Inside a robot's forearm this shaft takes the drive from a belt pulley at the rear to the wave generator of the roll gear in front, while an 18 mm shaft turns inside it. From the elbow axis, the pulley's 25 mm bore lies from −74 to −51 mm, the ball bearing that carries this pulley on the inner shaft from −82 to −77, a 25 × 37 × 7 ball bearing from 369 to 376 behind a retaining plate with a 33 mm hole, and the generator's 24 mm bore from 376 to 398, pushed home against the bearing. It carries 2 N·m at peak and up to 2,860 rpm, the generator pushes along it with up to 85 N, the forearm is closed and dry, and one goes into each of 400 robots a year.

The inner shaft fixes the bore: 20 mm leaves 1 mm all round an 18 mm shaft. Precision tube of 28 × 4 mm in C45 has that bore already, so only the ends are turned and the long middle stays as drawn.

Stiffness matters more than strength here. As a tube held at both ends over 450 mm, it would whirl only near 20,000 rpm.

The rear end is turned to just under 25 mm for a bonded pulley. In front, a shoulder at 369 mm locates the bearing, followed by a 25 mm seat and a 24 mm press seat for the generator. A circlip groove at 398 mm holds both against the thrust. The wall under it is still 1.4 mm, and 2 N·m shears it with about 2 MPa.

Flats 0.6 mm deep at both ends set the angle of pulley and generator.

The part in CadQuery (millimetres):

```python
"""A4 shaft."""

import cadquery as cq

FOREARM = 620
LEAD_IN = 0.4  # chamfer on seats, spigots and shaft ends
TIGHT, EASY = 0.01, 0.02  # a shaft over its size in a bearing, and under it in a hub
PRESS = 0.02

WRIST_REAR = -203

FLAT = 0.6
A4_FACE = FOREARM + WRIST_REAR - 34  # the A4 gear stands on this face of its housing
A4_BEARING, A4_CLIP = (A4_FACE - 14, A4_FACE - 7), A4_FACE + 15  # the A4 wave generator is pressed home against this bearing, and a circlip holds both on the shaft
CIRCLIP = (22.9, 1.2, 1.3)  # DIN 471 for 24: the groove's diameter, the ring's thickness, the groove's width

# measured from the elbow axis along the forearm
BOTTOM, SHOULDER, TOP = -73, -49, A4_CLIP + 3
BEARING_END = A4_BEARING[1] - 0.5
HUB_R = (25 - EASY) / 2
BODY_R = 28 / 2
BEARING_R = (25 + TIGHT) / 2
END_R = (24 + PRESS) / 2
BORE_R = 20 / 2
BEARING_LEAD = 0.3 * (BEARING_R - END_R)  # the step down from the bearing seat is too low for a full lead-in

section = [
    (BORE_R + LEAD_IN, BOTTOM),
    (HUB_R - LEAD_IN, BOTTOM),
    (HUB_R, BOTTOM + LEAD_IN),
    (HUB_R, SHOULDER),
    (BODY_R - LEAD_IN, SHOULDER),
    (BODY_R, SHOULDER + LEAD_IN),
    (BODY_R, A4_BEARING[0] - LEAD_IN),
    (BODY_R - LEAD_IN, A4_BEARING[0]),
    (BEARING_R, A4_BEARING[0]),
    (BEARING_R, BEARING_END - BEARING_LEAD),
    (BEARING_R - BEARING_LEAD, BEARING_END),
    (END_R, BEARING_END),
    (END_R, TOP - LEAD_IN),
    (END_R - LEAD_IN, TOP),
    (BORE_R + LEAD_IN, TOP),
    (BORE_R, TOP - LEAD_IN),
    (BORE_R, BOTTOM + LEAD_IN),
]
shaft = cq.Workplane("XZ").polyline(section).close().revolve(360, (0, 0), (0, 1))

# flats toward +x for set screws and hubs
for radius, z0, z1 in [(HUB_R, BOTTOM, -52), (END_R, A4_BEARING[1] + 1, TOP)]:
    flat = (
        cq.Workplane("XY")
        .box(FLAT + 1, 20, z1 - z0, centered=(False, True, False))
        .translate((radius - FLAT, 0, z0))
    )
    shaft = shaft.cut(flat)

# circlip groove
groove = (
    cq.Workplane("XY", origin=(0, 0, A4_CLIP))
    .circle((CIRCLIP[0] + 4) / 2)
    .circle(CIRCLIP[0] / 2)
    .extrude(CIRCLIP[2])
)
shaft = shaft.cut(groove)

result = shaft
```
